Needed 2,000 times a year, this end piece sits on top of a jack's tubular ram, 21.9 mm outside with a 16 mm bore, and pushes up against the flat underside of a steel bracket 30 mm above the ram's end. The force reaches 3,190 N, and the flat it meets is 26 mm wide. A nut with a 22 mm hole and an O-ring in it has to pass down over the piece after it has been fixed to the ram, and the place is open to workshop dust and damp.

The bracket's height sets the head's: 30 mm. Its diameter has to let the nut and its seal pass, so it is 21 mm, slightly less than the ram. That also keeps it within the bracket's 26 mm flat, where it bears with 3,190/346 = 9 MPa.

A 16.04 mm spigot, 14 mm long, presses into the ram's 16 mm bore, and the shoulder lands on the ram's end. The lift goes through the shoulder, so the press fit only has to stop the head from falling off. A 1 mm chamfer guides it in.

A 9 mm cross hole lies 18 mm above the shoulder. It leaves about 160 mm², which is 20 MPa.

With stresses this low, cutting time counts for more than strength. The head is turned from free-cutting steel 11SMnPb30, cross drilled in a jig, tumbled and painted.

CAD program (FreeCAD, mm):

```python
"""Ram head."""

import FreeCAD as App
import Part
from FreeCAD import Vector

RAM_BORE = 16
SPIGOT_D, SPIGOT_L = RAM_BORE + 0.04, 14  # press fits in the ram's reamed bore, up to a shoulder
HEAD_D, HEAD_L, HEAD_HOLE, HEAD_HOLE_Z = 21, 30, 9, 18

spigot = Part.makeCylinder(SPIGOT_D / 2, SPIGOT_L, Vector(0, 0, -SPIGOT_L))
spigot = spigot.makeChamfer(1, [e for e in spigot.Edges if e.CenterOfMass.z < -SPIGOT_L + 0.01])
cross_hole = Part.makeCylinder(HEAD_HOLE / 2, 2 * HEAD_D, Vector(0, -HEAD_D, HEAD_HOLE_Z), Vector(0, 1, 0))

result = Part.makeCylinder(HEAD_D / 2, HEAD_L).fuse(spigot).cut(cross_hole).removeSplitter()
Part.show(result)
```
